- Holds the drive of a small walking toy. A lid closes it at x = 7.
- Datum: crank axis; x along it from the toy's middle, y back, z up.
- Crank: 7.6 mm journal; its disc starts at x −12.6.
- Gear pins, 2 × 20 mm, at (y, z) (0, 12.5) and (0, 25). Their gears end at x −1.9 and 0.5.
- Motor on (0, 37.5): 20 mm can, flats 15 mm apart above and below, 25 mm long, front at x 2.5. Its 10 mm rear bell and its tags, at (±5.8, 32.7), must come out.
- Leg shafts, 3 × 54 mm, centred, held fast at (7, −22) and (−7, −25).
- Lid screws: three, thread-forming, 2.3 × 8 mm, at (±10, 44.8) and (0, −16); their tips reach x 2.4.
- Room: y ±12.7, z to 47.6 and 4.1 mm below the line through the leg shafts, x to −10.5, −12.5 round the crank, or −28 round the motor.
- Loads: 33 mN m at the crank; about 223 N at each end of the first leg shaft.
- 100,000 a year, greased, indoors.

Gear centres matter most, so one deep half carries every axis and the lid holds the far ends. ABS suits it: it shrinks about a quarter as much as acetal, which helps over 37.5 mm of centres. It is moulded with all bores along the pull. Many greases crack ABS that is under strain, and the shafts' seats and the screws' posts stay strained, so the grease must be one that its maker rates safe for ABS.

Walls are 1.4 mm. The gear pins stand in bores that narrow to 2.02 mm at the bottom, in posts of 4.4 mm, whose tops stop 0.2 mm short of the gears. The crank turns in a 7.8 mm bore, 3.3 mm long.

Each leg shaft is seated in the last 4 mm only, where the bore narrows from 3.02 to 2.95 mm and ends in a 0.3 mm lead, so it is tight over just 2.6 mm. There 223 N on 3 × 2.6 mm is 29 MPa on average and more at the edge, so this seat must be tested.

The motor's pocket tapers from 0.45 mm of play at the mouth to 0.04 mm at its floor. Ribs with small crush ridges along the flats take up that taper and keep the pinion in mesh. Windows in the floor let out bell and tags.

The part in CadQuery (millimetres):

```python
"""Gear case. The deep half, as it stands in the toy: z runs from the floor, so the crank axis lies at z = 121. It takes motor, gears and the two leg shafts, the first at HIP and the second at LINK_TOP."""

import math
import cadquery as cq

WALL = 1.6
FINE_DRAFT = 0.8  # ribs, bosses and bores
ROOT = WALL / 4
PLAY = 0.1  # a side, in seats and plain bearings
PILOT_D = 1.9
BOSS_D = 4.6
HIP_Y, HIP_Z = 7, 99
LINK_AHEAD, LINK_DROP = 14, 3  # the levelling link's pivot, from the hip
HIP = (HIP_Y, HIP_Z)
LINK_TOP = (HIP_Y - LINK_AHEAD, HIP_Z - LINK_DROP)
CRANK_Z = HIP_Z + 22
SHAFT_D = 3
MODULE = 0.5
PINION_TEETH = 10
WHEEL_TEETH = 40
GEAR_PLAY = 0.08  # in the diameter of each wheel's bearing; the teeth keep a contact ratio over 1.1 with all of it taken up
JOURNAL_PLAY = 0.2  # the crank's two bearings are wider, and set so far toward the mesh that it can open no further for that
JOURNAL_Z = CRANK_Z + (JOURNAL_PLAY - GEAR_PLAY) / 2
CENTRES = MODULE * (PINION_TEETH + WHEEL_TEETH) / 2
SECOND_Z, FIRST_Z, MOTOR_Z = (CRANK_Z + k * CENTRES for k in (1, 2, 3))
PINION_W = 5.9
SECOND_X = 4
FIRST_X = 6.4
GEAR_PIN_D = 2
GEAR_PIN_X = -9.2
MOTOR_X, MOTOR_D, MOTOR_FLATS, MOTOR_L = 2.5, 20, 15, 25  # 130-size can
CASE_HALF, CASE_WALL, CASE_SPLIT, CASE_DEPTH = 10.4, 1.4, 7, 12.6
CASE_FOOT_R, CASE_TO = 3.9, MOTOR_Z + 9.9
CASE_CORNER_R = 2.6
CASE_SCREWS = [(10, CASE_TO - 2.6), (-10, CASE_TO - 2.6), (0, 105)]
HIP_SEAT = 4  # of the hip shafts in the case
JOURNAL_D = 7.6
CRANK_FROM = 12.6
CRANK_D = 11


def slope(degrees):
    return math.tan(math.radians(degrees))


def spindle(profile, at):
    """A profile of (x, radius) revolved about the line along x through at, in (y, z)."""
    return cq.Workplane("XZ", origin=(0, *at)).polyline(profile).close().revolve(360, (0, 0, 0), (1, 0, 0))


def pin(at, d, start, end, draft=0.0):
    """A round of diameter d at start that narrows toward end by the draft."""
    tip = d / 2 - abs(end - start) * slope(draft)
    return spindle([(start, 0), (start, d / 2), (end, tip), (end, 0)], at)


def pilot(at, meet, depth):
    """A screw's hole, flared at its mouth."""
    r = PILOT_D / 2
    return spindle([(meet, 0), (meet, r + 0.3), (meet - 0.3, r), (meet - depth, r - depth * slope(FINE_DRAFT)), (meet - depth, 0)], at)


def edges_at(body, *points):
    """The edge that passes nearest each point."""
    edges = body.edges().vals()
    return [min(edges, key=lambda edge: edge.distance(cq.Vertex.makeVertex(*point))) for point in points]


def case_outline(x, inset=0.0):
    """In (y, z): round the motor and the three wheels, and down to the shafts of links and hips."""
    lean = math.degrees(math.atan2(LINK_DROP, LINK_AHEAD))
    side, top, step = CASE_DEPTH - CASE_CORNER_R, CASE_TO - CASE_CORNER_R, CASE_FOOT_R - CASE_CORNER_R
    back = HIP_Z + (side - HIP_Y) * slope(64) - step / math.cos(math.radians(64))
    front = LINK_TOP[1] + (side + LINK_TOP[0]) * slope(76) - step / math.cos(math.radians(76))
    # Centre and radius of each corner, and the directions it turns between, counted from straight down
    corners = [
        (HIP, CASE_FOOT_R, lean, 64),
        ((side, back), CASE_CORNER_R, 64, 90),
        ((side, top), CASE_CORNER_R, 90, 180),
        ((-side, top), CASE_CORNER_R, 180, 270),
        ((-side, front), CASE_CORNER_R, 270, 284),
        (LINK_TOP, CASE_FOOT_R, 284, 360 + lean),
    ]
    arcs = []
    for (y, z), r, a, b in corners:
        angles = [math.radians(angle) for angle in (a, (a + b) / 2, b)]
        arcs.append([(y + (r - inset) * math.sin(t), z - (r - inset) * math.cos(t)) for t in angles])
    outline = cq.Workplane("YZ", origin=(x, 0, 0)).moveTo(*arcs[-1][-1])
    for start, middle, end in arcs:
        outline = outline.lineTo(*start).threePointArc(middle, end)
    return outline.close().val()


def case_block(end, inset=0.0):
    """The case's outline from the split to end, narrowing by the draft."""
    narrowed = inset + (CASE_SPLIT - end) * slope(FINE_DRAFT)
    return cq.Workplane(obj=cq.Solid.makeLoft([case_outline(CASE_SPLIT, inset), case_outline(end, narrowed)], True))


def motor_outline(x, grow=0.0):
    """The motor's round with its two flats."""
    r, flat = MOTOR_D / 2 + grow, MOTOR_FLATS / 2 + grow
    y = math.sqrt(r**2 - flat**2)
    return (
        cq.Workplane("YZ", origin=(x, 0, MOTOR_Z))
        .moveTo(-y, -flat)
        .lineTo(y, -flat)
        .threePointArc((r, 0), (y, flat))
        .lineTo(-y, flat)
        .threePointArc((-r, 0), (-y, -flat))
        .close()
        .val()
    )


def motor_block(grow, start, end):
    """The motor's outline from start to end, narrowing by the draft."""
    narrowed = grow - (start - end) * slope(FINE_DRAFT)
    return cq.Workplane(obj=cq.Solid.makeLoft([motor_outline(start, grow), motor_outline(end, narrowed)]))


GEAR_PINS = [(0, SECOND_Z), (0, FIRST_Z)]
HIP_SHAFTS = [HIP, LINK_TOP]
CASE_INSIDE = CASE_HALF - CASE_WALL

end = MOTOR_X - MOTOR_L
cavity = case_block(-CASE_INSIDE, CASE_WALL).faces("<X").edges().fillet(CASE_WALL / 2)
case = (
    case_block(-CASE_HALF)
    .union(motor_block(1.65, -CASE_HALF, end - CASE_WALL))
    .union(pin((0, CRANK_Z), CRANK_D, 3 * PLAY - CRANK_FROM, -CASE_HALF))
    .cut(cavity)
)

stands = [
    (GEAR_PINS[0], 4.4, SECOND_X - PINION_W - 2 * PLAY),
    (GEAR_PINS[1], 4.4, FIRST_X - PINION_W - 2 * PLAY),
    *((at, 5.8, CASE_SPLIT) for at in HIP_SHAFTS),
    *((at, 4.2, CASE_SPLIT) for at in CASE_SCREWS),
]
for at, d, top in stands:
    case = case.union(pin(at, d, top, -CASE_INSIDE, -FINE_DRAFT))
case = case.cut(motor_block(0.45, CASE_SPLIT, end))

# Ribs along the motor's flats, and their ties
flat, front = MOTOR_FLATS / 2, FIRST_X - PINION_W - 2 * PLAY
for way in (1, -1):
    rib = (
        cq.Workplane("YZ", origin=(end, 0, MOTOR_Z + way * (flat + 0.64)))
        .rect(1.6, 1.32)
        .extrude(front - end, taper=0.55)
    )
    # A crush ridge on each rib takes up its draft, and so holds the pinion in mesh
    ridge = (
        cq.Workplane("YZ", origin=(end, 0, MOTOR_Z))
        .polyline([(0, way * (flat - 0.04)), (0.5, way * (flat + 0.45)), (-0.5, way * (flat + 0.45))])
        .close()
        .extrude(front - end)
    )
    case = case.union(rib).union(ridge)
tie_h = front + CASE_INSIDE
spread = 2 * tie_h * slope(FINE_DRAFT)
for low, high in ((FIRST_Z + 1.5, MOTOR_Z - flat - 0.8), (MOTOR_Z + flat + 0.8, CASE_TO - 1)):
    tie = (
        cq.Workplane("YZ", origin=(-CASE_INSIDE, 0, (low + high) / 2))
        .rect(1.1 + spread, high - low + spread)
        .extrude(tie_h, taper=FINE_DRAFT)
    )
    case = case.union(tie)

seat = SHAFT_D / 2 - 0.025
bore = [
    (-CASE_HALF, 0),
    (-CASE_HALF, seat + 0.3),
    (0.3 - CASE_HALF, seat),
    (HIP_SEAT - CASE_HALF, seat + 0.035),
    (HIP_SEAT - CASE_HALF, seat + 0.1),
    (CASE_SPLIT, seat + 0.28),
    (CASE_SPLIT, 0),
]
for at in GEAR_PINS:
    case = case.cut(pin(at, GEAR_PIN_D + 0.02, GEAR_PIN_X, 1, -FINE_DRAFT))
for at in HIP_SHAFTS:
    case = case.cut(spindle(bore, at))
for at in CASE_SCREWS:
    case = case.cut(pilot(at, CASE_SPLIT, 9))
case = case.cut(pin((0, JOURNAL_Z), JOURNAL_D + JOURNAL_PLAY, -CRANK_FROM, -CASE_INSIDE))

# Windows for the motor's end bell and tags
bell = cq.Workplane("YZ", origin=(end, 0, MOTOR_Z)).circle(5.15).extrude(-CASE_WALL)
tags = cq.Workplane("YZ", origin=(end, 0, MOTOR_Z - 4.6)).rect(14, 3.4).extrude(-CASE_WALL)
case = case.cut(bell).cut(tags)

# Roots of the crank's bearing, the motor's cup and the gears' posts; the corner that the motor stands in stays square
cup = [
    (-CASE_HALF, 0, MOTOR_Z - flat - CASE_WALL),
    *((-CASE_HALF, way * (MOTOR_D / 2 + CASE_WALL), MOTOR_Z) for way in (1, -1)),
]
posts = [(-CASE_INSIDE, y + BOSS_D / 2, z) for y, z in GEAR_PINS]
roots = edges_at(case, (-CASE_HALF, CRANK_D / 2, CRANK_Z), *cup, *posts)
case = case.newObject(roots).fillet(ROOT)

result = case
```
